The last gear of a hobby servo is also its output shaft and turns the angle sensor. Heights above the deck, mm.

- Lower bearing: spigot Ø5.34, shoulder at 2.05, top 4.5.
- Sensor shaft inside it: flats 2.0 apart, from 4.1 to 6.8. It may carry hardly any side load and needs a drive without play.
- Upper bearing: bore Ø5.96, from 11.3 to 13.3.
- Driving pinion, glass-filled nylon, 11.25 away: 13 teeth, module 0.5, 25°, shift +0.1, teeth 0.06 thin, from 3.7 to 8.2. Above it a wheel Ø14.6, up to 10.8. Reduction 32:13.
- Case: 17.3 wide inside. Its stops, from 8.5 up and 5.2 out from the axis, must catch the gear at 95° each way.
- Horn: 25-tooth spline Ø5.9 × 4, ending at 18.7; self-tapping screw 2.6 × 8.
- Stall 0.355 N·m.
- 200,000 a year.

Acetal suits every duty here: teeth, bearings, spline and springs. One injection moulding does it all and leaves no joint to slip.

The wheel has 32 teeth, 0.03 mm thicker than standard, which leaves 0.03 mm of backlash against the thinned pinion. At stall they see 0.355 / 0.008 = 44 N, or 53 MPa at the root with one tooth loaded at its tip. The rim is cored to Ø12 mm with a 1.3 mm web, to avoid thick sections.

A hub, bored Ø5.4 mm, turns on the spigot. Above the wheel a Ø7.4 mm neck passes the neighbouring wheel by 0.27 mm, and a Ø5.91 mm journal runs in the upper bearing. A nub, 2.4 mm wide and reaching 7 mm from the axis, meets the stops.

Inside the gear two jaws, 4.5 mm long, stand 1.9 mm apart and spring onto the 2.0 mm flats. They take up all play in rotation yet yield sideways, so the sensor is hardly loaded.

The model, in CadQuery:

```python
"""Output gear. Its origin is on the axis, in the underside of the wheel, 3.2 above the deck.
The constants give heights from the underside of the case, where the deck is at 24."""

import math
import cadquery as cq

SEAM_HIGH = 24
BOSS_DRAFT = 1
PIN_DRAFT = 0.6
LEAD_IN = 0.3
CRUSH = 0.1
CEILING = 35.3
INNER_R = 0.35


class Stage:
    def __init__(self, module, pinion, wheel, angle, shift, face, backlash, favour):
        self.module, self.pinion, self.wheel, self.angle = module, pinion, wheel, angle
        self.shift, self.face, self.backlash, self.favour = shift, face, backlash, favour


STAGE_1 = Stage(0.3, 10, 50, angle=20, shift=0.38, face=0.9, backlash=0.06, favour=0)  # module 0.3 is the finest hob
STAGE_2 = Stage(0.3, 10, 50, angle=20, shift=0.38, face=1.6, backlash=0.04, favour=0)
STAGE_4 = Stage(0.5, 13, 32, angle=25, shift=0.1, face=4.5, backlash=0.03, favour=-0.06)
END_PLAY = 0.1
GEAR_GAP, STAGE_4_MESH = 0.45, 4  # between wheels that overlap, and the width that carries in the last stage
GEAR_1_Z = SEAM_HIGH + 0.3  # undersides
GEAR_2_Z = GEAR_1_Z + STAGE_1.face + GEAR_GAP
GEAR_3_Z = GEAR_2_Z + STAGE_2.face + GEAR_GAP
OUT_Z = GEAR_3_Z + STAGE_4_MESH - STAGE_4.face
PIN_CHAMFER = 0.2
SPLINE_D, SPLINE_ROOT_D, SPLINE_TEETH, SPLINE_L, SPLINE_TOP = 5.9, 5.4, 25, 4, 42.7
BUSH_BORE = 6
JOURNAL_PLAY = 0.09
NECK_D, HUB_D, HUB_DROP, RIM_D, WEB = 7.4, 8.8, 1.1, 12, 1.3
HUB_BORE = 5.4
JAW_D, JAW_W, JAW_TIP, JAW_ROOT, JAW_ROOF = 3.6, 2.4, 28.8, 33.3, 0.9  # two sprung jaws that turn the potentiometer
NUB_W, NUB_H, NUB_REACH = 2.4, 2.4, 7
HORN_PILOT = 2.05
POT_FLATS = 2


def level(z):
    """A workplane at height z, looking up."""
    return cq.Workplane("XY", origin=(0, 0, z))


def under(z):
    """A workplane at height z, looking down, with y as in the case."""
    return cq.Workplane(cq.Plane((0, 0, z), (-1, 0, 0), (0, 0, -1)))


def polar(radius, angle):
    return radius * math.cos(angle), radius * math.sin(angle)


def gear_outline(stage, teeth, shift, thicker, first_tooth):
    """Involute spur teeth with full-round roots; first_tooth is the direction of one tooth, in degrees."""
    module, alpha, pitch_r = stage.module, math.radians(stage.angle), stage.module * teeth / 2
    base_r, tip_r, root_r = pitch_r * math.cos(alpha), pitch_r + module * (1 + shift), pitch_r - module * (1.25 - shift)
    start_r = max(base_r, root_r + module * (1 - math.sin(alpha)) * 0.7)
    mid_r = start_r + 0.4 * (tip_r - start_r)
    thickness = module * (math.pi / 2 + 2 * shift * math.tan(alpha)) + thicker

    def half(radius):
        roll = math.acos(min(base_r / radius, 1))
        return thickness / (2 * pitch_r) + math.tan(alpha) - alpha - math.tan(roll) + roll

    step, foot = 2 * math.pi / teeth, half(start_r)
    first = math.radians(first_tooth)
    outline = cq.Workplane("XY").moveTo(*polar(start_r, first - foot))
    for k in range(teeth):
        a = first + k * step
        outline = (
            outline
            .threePointArc(polar(mid_r, a - half(mid_r)), polar(tip_r, a - half(tip_r)))
            .threePointArc(polar(tip_r, a), polar(tip_r, a + half(tip_r)))
            .threePointArc(polar(mid_r, a + half(mid_r)), polar(start_r, a + foot))
            .threePointArc(polar(root_r, a + step / 2), polar(start_r, a + step - foot))
        )
    return outline.close()


def wheel_outline(stage, toward):
    """The stage's wheel, with a gap toward its pinion."""
    return gear_outline(stage, stage.wheel, -stage.shift, -stage.favour - stage.backlash, toward + 180 / stage.wheel)


def turned(points):
    """A solid of revolution about the axis, from (radius, height) points."""
    return cq.Workplane("XZ").polyline(points).close().revolve(360, (0, 0, 0), (0, 1, 0))


def bore(diameter, z0, z1, mouths, lead=LEAD_IN, draft=0):
    """A cutter for a round hole from z0 to z1, with a lead-in at each height in mouths. With draft it narrows upward; diameter holds halfway."""
    lean = (z1 - z0) / 2 * math.tan(math.radians(draft))
    r0, r1 = diameter / 2 + lean, diameter / 2 - lean
    low = [(r0 + lead, z0), (r0, z0 + lead)] if z0 in mouths else [(r0, z0)]
    high = [(r1, z1 - lead), (r1 + lead, z1)] if z1 in mouths else [(r1, z1)]
    return turned([(0, z0), *low, *high, (0, z1)])


face, top, shoulder = STAGE_4.face, SPLINE_TOP - OUT_Z, CEILING - END_PLAY - OUT_Z
tip, root, grip = JAW_TIP - OUT_Z, JAW_ROOT - OUT_Z, (POT_FLATS - CRUSH) / 2

# Wheel, cored out from below, and its hub
gear = (
    wheel_outline(STAGE_4, -90).extrude(face)
    .cut(level(0).circle(RIM_D / 2).extrude(face - WEB, taper=BOSS_DRAFT))
    .union(under(face - WEB).circle(HUB_D / 2).extrude(face - WEB + HUB_DROP, taper=BOSS_DRAFT))
)

# Neck, stop nub and journal
gear = (
    gear.union(level(face).circle(NECK_D / 2).extrude(shoulder - face, taper=PIN_DRAFT))
    .edges("%CIRCLE")
    .filter(lambda e: e.IsClosed() and face - WEB - 0.01 < e.Center().z < face + 0.01)
    .fillet(INNER_R)
    .union(level(face).box(NUB_W, NUB_REACH, NUB_H, centered=(True, False, False)))
    .union(level(shoulder).circle((BUSH_BORE - JOURNAL_PLAY) / 2).extrude(top - SPLINE_L - shoulder))
)

# Spline
step = 2 * math.pi / SPLINE_TEETH
flank = (SPLINE_D + SPLINE_ROOT_D) / 4
spline = level(top - SPLINE_L).moveTo(*polar(flank, -step / 4))
for k in range(2 * SPLINE_TEETH):
    crest = (SPLINE_ROOT_D if k % 2 else SPLINE_D) / 2
    spline = spline.threePointArc(polar(crest, k * step / 2), polar(flank, (k + 0.5) * step / 2))
gear = gear.union(spline.close().extrude(SPLINE_L)).cut(
    turned([(SPLINE_D / 2 - LEAD_IN, top), (SPLINE_D / 2 + LEAD_IN, top - 2 * LEAD_IN), (SPLINE_D / 2 + LEAD_IN, top)])
)

# Bearing bore and pilot of the horn screw
gear = gear.cut(bore(HUB_BORE, -HUB_DROP, tip, [-HUB_DROP], PIN_CHAMFER))
gear = gear.cut(bore(HORN_PILOT, root + JAW_ROOF, top, [top], draft=-PIN_DRAFT))

# Two jaws spring on the potentiometer's flats: they pass its angle on without play, and give way sideways and lengthwise
jaws = (
    level(tip).circle(JAW_D / 2).extrude(root - tip)
    .intersect(level(tip).box(JAW_D, JAW_W, root - tip, centered=(True, True, False)))
)
slot = (
    cq.Workplane("XZ")
    .polyline([
        (-grip - PIN_CHAMFER, tip), (grip + PIN_CHAMFER, tip), (grip, tip + LEAD_IN),
        (grip, root), (-grip, root), (-grip, tip + LEAD_IN),
    ])
    .close()
    .extrude(JAW_D / 2, both=True)
)
gear = (
    gear.cut(level(tip).circle(HUB_BORE / 2).extrude(root - tip, taper=PIN_DRAFT))
    .union(jaws)
    .cut(slot)
)

result = gear
```
